Please pad the inside of a stiff upper-arm shell, so that a patient can wear it through a therapy session.

The shell's inner face follows two 42 mm radii, centres 14 mm apart, over 145° of wrap. It reaches from 55 mm below the cuff's middle to 41 above, with 12 mm corner radii. Two button-head screws stand on that face, on the flat between the radii, 38 mm below and 22 above the middle. Their heads are 7.6 mm across and 2.2 high. Rows of hand stitching run along both upright edges, the nearest 9° inside the shell's edge, and the skin must not touch them.

The arm's outer half follows 37 mm radii on the same centres. Forces of about 100 N press the arm fore and aft. Sweat is normal. Ten are needed a year.

The padding has to fill 5 mm between shell and arm and follow a curve in one direction, so it is a strip of 5 mm foam, cut flat and glued in. It has to be a closed-cell foam, such as EVA: an open-cell one would soak up sweat, and once glued in it can't be taken out to wash.

It stays 2 mm inside the shell's upper and lower edges, and 2° inside the upright ones. The foam then doesn't curl over the rim, and still covers both rows of stitches. Its corners have a 10 mm radius, to follow the shell's 12.

Two 9 mm holes clear the screw heads. The heads are 2.2 mm high in 5 mm of foam, so they lie 2.8 mm below the surface that the arm rests on. Foam left over the heads would be squeezed into two hard spots. The liner has to go in last, because it closes over the stitching. The screws can still be reached through their holes.

The part in CadQuery (millimetres):

```python
"""Upper liner. z points up the arm, from the middle of the shell's height, which is 7 mm below the cuff's middle; x points toward the arm, from the shell's outer face."""

import math
import cadquery as cq

SPREAD = 7  # the limb is oval: two centres, this far before and behind the bar
SHELL_T, SHELL_CORNER, SHELL_FROM = 3, 12, 125
UPPER_R, UPPER_SHELL_Z, UPPER_SCREWS, UPPER_LINER_T = 45, (-55, 41), (-38, 22), 5
UPPER_SHELL_MID = sum(UPPER_SHELL_Z) / 2
HEAD_ROOM = 9  # holes in the liners over the shells' screws

start, end = SHELL_FROM + 2, 268
width = UPPER_SHELL_Z[1] - UPPER_SHELL_Z[0] - 4
corner = SHELL_CORNER - 2
outer = UPPER_R - SHELL_T
inner = outer - UPPER_LINER_T
middle = (outer + inner) / 2


def polar(y, r, angle):
    """A point on the arc whose centre lies at this y."""
    return UPPER_R + r * math.cos(math.radians(angle)), y + r * math.sin(math.radians(angle))


piece = (
    cq.Workplane("XY")
    .moveTo(*polar(SPREAD, outer, start))
    .threePointArc(polar(SPREAD, outer, (start + 180) / 2), polar(SPREAD, outer, 180))
    .lineTo(*polar(-SPREAD, outer, 180))
    .threePointArc(polar(-SPREAD, outer, (180 + end) / 2), polar(-SPREAD, outer, end))
    .lineTo(*polar(-SPREAD, inner, end))
    .threePointArc(polar(-SPREAD, inner, (180 + end) / 2), polar(-SPREAD, inner, 180))
    .lineTo(*polar(SPREAD, inner, 180))
    .threePointArc(polar(SPREAD, inner, (start + 180) / 2), polar(SPREAD, inner, start))
    .close()
    .extrude(width / 2, both=True)
)

# round corners, cut square to the strip near each end
inset = math.degrees(0.3 * corner / middle)
depth = UPPER_LINER_T / 2 + corner / 4
for y, angle, way in ((SPREAD, start + inset, -1), (-SPREAD, end - inset, 1)):
    c, s = math.cos(math.radians(angle)), math.sin(math.radians(angle))
    plane = cq.Plane(origin=(*polar(y, middle, angle), 0), xDir=(-s * way, c * way, 0), normal=(c, s, 0))
    rounded = (
        cq.Workplane(plane)
        .center(-1.7 * corner, 0)
        .placeSketch(cq.Sketch().rect(4 * corner, width + 0.02).vertices().fillet(corner))
        .extrude(depth, both=True)
    )
    waste = (
        cq.Workplane(plane)
        .center(0.3 * corner, 0)
        .rect(2 * corner, width + 2)
        .extrude(depth, both=True)
        .cut(rounded)
    )
    piece = piece.cut(waste)

screw_holes = (
    cq.Workplane("YZ")
    .pushPoints([(0, z - UPPER_SHELL_MID) for z in UPPER_SCREWS])
    .circle(HEAD_ROOM / 2)
    .extrude(10, both=True)
)

result = piece.cut(screw_holes)
```
